This 600 mm beam is the backbone of a belt-driven linear axis, 400 a year, held at its ends and sagging no more than 0.25 mm under 3,000 N at mid-span. Measured from the middle of its underside, two rails with 20 mm feet sit at y = ±58, z = 89, their M5 screws entering 12 x 6 mm steel strips 3 mm below; end plates of 160 x 90 mm are held by M8 screws at y = ±73, z = 7.5 and 82.5, reaching 20 mm in, with 8 mm dowels at y = ±41, z = 61 reaching 10 mm in. A 50 mm belt returns through it at z = 28.8 to 33.3 and presses the ends together with up to 13,600 N, while the machine needs 8 mm T-slots at the sides and below, clip-in strips to close one on each side, and a 6 mm switch slot on each side.

Slots, belt channel and screw ports all run lengthwise, so one extruded section in 6063-T6 provides them. Sawing, rail seats and end holes remain.

The top skin (94 x 4 mm) and the floor (136 x 3 mm), 86.5 mm apart, give 1.46 million mm⁴ even without the walls. Sag is 3,000 x 600³ / (48 x 69,000 x 1.46 million) = 0.13 mm.

The belt's channel is 58 x 13 mm, leaving 4 mm at each edge and at least 2.8 mm above and below. Webs of 4 mm tie it to the top and the floor.

Rail seats 20.1 mm wide are milled 1 mm deep, because an extruded face is not straight enough for rails. Under each lies a 13 x 6.5 mm slot for the steel strip.

The corner ports are extruded at tapping size and threaded M8, 24 mm deep. The dowel sockets are drilled 8.3 mm, with play, so a jig can place them. Anodising protects the surface.

CAD program (FreeCAD, mm):

```python
"""Beam."""

import math
import FreeCAD as App
import Part
from FreeCAD import Vector

TAP_DRILL = {4: 3.3, 5: 4.2, 6: 5.0, 8: 6.8}
DRILL_POINT, JIG_DRILL_POINT = 140, 118
LEAD_IN = 0.5
BEAM_L, BEAM_W, BEAM_H, BEAM_R = 600, 160, 90, 2
SLOT_W, SLOT_LIP, SLOT_ROOM, SLOT_NUT, SLOT_DEPTH = 8, 3, 16, 8, 12  # T-slot 8, for M8 slot nuts
SIDE_SLOT_Z = (25, 65)
BOTTOM_SLOT_Y = (-50, 0, 50)
SENSOR_RECESS_W, SENSOR_RECESS_D = 20, 1.5
SENSOR_SLOT_W, SENSOR_LIP, SENSOR_ROOM, SENSOR_DEPTH = 6, 3.5, 11, 8
NUT_SLOT_W, NUT_SLOT_ROOM, NUT_SLOT_TOP, NUT_SLOT_FLOOR = 6, 13, 86, 79.5  # under each rail
SLOT_R, CELL_R, WEB = 0.5, 2, 4
CHANNEL_W, CHANNEL_Z = 58, (26, 39)  # the belt's return channel
FLOOR_CELL_Y, SIDE_CELL_Y, SIDE_CELL_Z, TOP_CELL_Y, TOP_CELL_Z = (12, 38), 64, 16.5, 47, 75  # the other cells
CORNER_Y, CORNER_Z, CORNER_THREAD = 73, (7.5, 82.5), 24  # screw ports, tapped M8
DOWEL_Y = 41
DOWEL_Z = 61
DOWEL_SOCKET = 8.3
DOWEL_DEPTH = 12
DOWEL_BOSS = 16
RAIL_W = 20
RAIL_Y = 58
RAIL_Z, RAIL_SEAT_W = BEAM_H - 1, RAIL_W + 0.1
SIDES = (-1, 1)
CORNER_SCREWS = [(s * CORNER_Y, z) for s in SIDES for z in CORNER_Z]
DOWELS = [(s * DOWEL_Y, DOWEL_Z) for s in SIDES]


def point_length(diameter, angle=DRILL_POINT):
    return diameter / 2 / math.tan(math.radians(angle / 2))


def rounded_bar(points, radii):
    """A bar as long as the beam, from the (y, z) corners of its section and their radii."""
    corners = [Vector(-BEAM_L / 2, y, z) for y, z in points]
    arcs = []
    for i, (corner, radius) in enumerate(zip(corners, radii)):
        before = (corners[i - 1] - corner).normalize()
        after = (corners[(i + 1) % len(corners)] - corner).normalize()
        half = before.getAngle(after) / 2
        reach = radius / math.tan(half)
        middle = corner + (before + after).normalize() * (radius / math.sin(half) - radius)
        arcs.append((corner + before * reach, middle, corner + after * reach))
    edges = []
    for i, arc in enumerate(arcs):
        edges.append(Part.LineSegment(arcs[i - 1][2], arc[0]).toShape())
        edges.append(Part.Arc(*arc).toShape())
    return Part.Face(Part.Wire(edges)).extrude(Vector(BEAM_L, 0, 0))


def t_slot(mouth, lip, room, nut, depth, floor, top=0):
    """The corners of a T-slot as (across, depth), from one side of its mouth to the other."""
    half = [(mouth / 2, top), (mouth / 2, lip), (room / 2, lip), (room / 2, nut)] + ([(floor / 2, depth)] if depth > nut else [])
    return [(-x, y) for x, y in half] + half[::-1]


def beam_cells():
    """The hollows of the beam."""
    inner, (floor, roof) = CHANNEL_W / 2 + WEB, CHANNEL_Z
    # the dowel's boss and the web that carries it
    boss_y = DOWEL_Y + DOWEL_BOSS / 2
    boss_low, boss_high = DOWEL_Z - (DOWEL_BOSS - 2) / 2, DOWEL_Z + (DOWEL_BOSS - 2) / 2
    web_low, web_high = DOWEL_Z - WEB / 2, DOWEL_Z + WEB / 2
    side_cells = [
        [(FLOOR_CELL_Y[0], WEB), (FLOOR_CELL_Y[1], WEB), (FLOOR_CELL_Y[1], SIDE_CELL_Z - WEB), (FLOOR_CELL_Y[0], SIDE_CELL_Z - WEB)],
        [(inner, SIDE_CELL_Z), (SIDE_CELL_Y, SIDE_CELL_Z), (SIDE_CELL_Y, web_low), (boss_y, web_low), (boss_y, boss_low), (inner, boss_low)],
        [(boss_y, web_high), (SIDE_CELL_Y, web_high), (SIDE_CELL_Y, TOP_CELL_Z), (TOP_CELL_Y, TOP_CELL_Z),
         (TOP_CELL_Y, BEAM_H - WEB), (inner, BEAM_H - WEB), (inner, boss_high), (boss_y, boss_high)],
    ]
    cells = side_cells + [[(-y, z) for y, z in cell[::-1]] for cell in side_cells]
    for low, high in ((SIDE_CELL_Z, floor - WEB), CHANNEL_Z, (roof + WEB, BEAM_H - WEB)):
        cells.append([(-CHANNEL_W / 2, low), (CHANNEL_W / 2, low), (CHANNEL_W / 2, high), (-CHANNEL_W / 2, high)])
    return [rounded_bar(cell, [CELL_R] * len(cell)) for cell in cells]


def beam_profile():
    """The extruded beam, with its slots, cells and screw ports."""
    mounting_slot = t_slot(SLOT_W, SLOT_LIP, SLOT_ROOM, SLOT_NUT, SLOT_DEPTH, SLOT_W)
    sensor_slot = t_slot(SENSOR_SLOT_W, SENSOR_LIP, SENSOR_ROOM, SENSOR_DEPTH, SENSOR_DEPTH, SENSOR_ROOM, SENSOR_RECESS_D)
    sensor_slot = (
        [(-SENSOR_RECESS_W / 2, 0), (-SENSOR_RECESS_W / 2, SENSOR_RECESS_D)]
        + sensor_slot
        + [(SENSOR_RECESS_W / 2, SENSOR_RECESS_D), (SENSOR_RECESS_W / 2, 0)]
    )
    nut_slot = t_slot(NUT_SLOT_W, BEAM_H - NUT_SLOT_TOP, NUT_SLOT_ROOM, BEAM_H - NUT_SLOT_FLOOR, 0, NUT_SLOT_ROOM)

    bottom = [(y + x, d) for y in BOTTOM_SLOT_Y for x, d in mounting_slot]
    side = [(BEAM_W / 2, 0)]
    for z, slot in ((SIDE_SLOT_Z[0], mounting_slot), (BEAM_H / 2, sensor_slot), (SIDE_SLOT_Z[1], mounting_slot)):
        side += [(BEAM_W / 2 - d, z + x) for x, d in slot]
    side.append((BEAM_W / 2, BEAM_H))
    side += [(RAIL_Y - x, BEAM_H - d) for x, d in nut_slot]
    outline = bottom + side + [(-y, z) for y, z in side[::-1]]

    corners = [(s * BEAM_W / 2, z) for s in SIDES for z in (0, BEAM_H)]
    profile = rounded_bar(outline, [BEAM_R if p in corners else SLOT_R for p in outline])
    ports = [
        Part.makeCylinder(TAP_DRILL[8] / 2, BEAM_L, Vector(-BEAM_L / 2, y, z), Vector(1, 0, 0))
        for y, z in CORNER_SCREWS + DOWELS
    ]
    return profile.cut(beam_cells() + ports)


beam = beam_profile()
for s in SIDES:  # milled rail seats
    corner = Vector(-BEAM_L / 2, s * RAIL_Y - RAIL_SEAT_W / 2, RAIL_Z)
    beam = beam.cut(Part.makeBox(BEAM_L, RAIL_SEAT_W, BEAM_H - RAIL_Z, corner))
for s in SIDES:
    inward = Vector(-s, 0, 0)
    for y, z in CORNER_SCREWS:
        beam = beam.cut(Part.makeCylinder(8 / 2, CORNER_THREAD, Vector(s * BEAM_L / 2, y, z), inward))
    for y, z in DOWELS:
        mouth = Vector(s * BEAM_L / 2, y, z)
        beam = beam.cut(Part.makeCylinder(DOWEL_SOCKET / 2, DOWEL_DEPTH, mouth, inward))
        beam = beam.cut(Part.makeCone(DOWEL_SOCKET / 2 + LEAD_IN, DOWEL_SOCKET / 2, LEAD_IN, mouth, inward))
        beam = beam.cut(Part.makeCone(DOWEL_SOCKET / 2, 0, point_length(DOWEL_SOCKET, JIG_DRILL_POINT), mouth + inward * DOWEL_DEPTH, inward))

result = beam
Part.show(result)
```
